- Guides one end of a track module's idler axle, and holds the screw that tensions the belt.
- It mounts on the outside of a 3.04 mm side plate. Datum: that outer face, at the centre of the plate's slot.
- Axle: 7.99 mm across up to 6 mm from the datum, threaded M8 beyond; it stands square to the plate, with 9 mm of adjustment along the slot.
- Four countersunk M3 x 10 screws come through the plate, on a 20 mm square about the datum.
- An M8 nut, 13 mm across flats, clamps the axle against the piece with 3,100 N.
- The tension screw is M4 x 18. It pushes the axle along the slot with 100 N.
- The axle also loads the piece with up to 400 N across the slot.
- Outdoor use. Make 1,200 a year.

The axle needs a closer guide than a thin plate can give. This block has a slot 8.1 mm wide through its 8 mm thickness, and the axle's plain shank bears on 6 mm of that. The round shank meets the slot's flat side along a line, so 400 N on it would press with about 550 MPa at the peak, a little above the 490 MPa or so at which 6061-T6 starts to yield under such a contact. That leaves a faint line at worst, and the nut's grip keeps most of the load off it: 3,100 N with a friction coefficient of 0.15 holds about 460 N. Its slot allows the full 9 mm of travel.

The thickness also suits the tension screw, which enters at mid-thickness from one end and leaves 2 mm of metal on each side. With a 28 mm length there are 5.4 mm of thread between that end and the slot, nearly eight turns, which is ample for 100 N. The 26 mm height leaves 1.5 mm outside the M3 threads. Those run right through, and the screws reach 7 mm in.

It is milled from 6061-T6 flat bar in two set-ups; the end thread is made in a jig. Corners are rounded by 1 mm and the outer edge is chamfered. Anodising follows, with the threads masked.

CAD program (CadQuery, mm):

```python
"""Tension block."""

import cadquery as cq

M3 = 3
M4 = 4
EDGE = 0.3
BLOCK_L, BLOCK_H, BLOCK_T, BLOCK_ROUND = 28, 26, 8, 1
BLOCK_HOLES = 20
TRAVEL = 9
BLOCK_SLOT_W = 8.1
BLOCK_AT = [(x * BLOCK_HOLES / 2, z * BLOCK_HOLES / 2) for x, z in ((1, 1), (-1, 1), (-1, -1), (1, -1))]

block = (
    cq.Workplane("XY")
    .rect(BLOCK_L, BLOCK_H)
    .extrude(BLOCK_T)
    .edges("|Z")
    .fillet(BLOCK_ROUND)
    .faces(">Z")
    .chamfer(EDGE)
    .faces(">Z")
    .workplane(origin=(0, 0, 0))
    .slot2D(TRAVEL + BLOCK_SLOT_W, BLOCK_SLOT_W)
    .cutThruAll()
    .pushPoints(BLOCK_AT)
    .hole(M3)
)
screw_hole = cq.Workplane("YZ").center(0, BLOCK_T / 2).circle(M4 / 2).extrude(-BLOCK_L / 2)

result = block.cut(screw_hole)
```
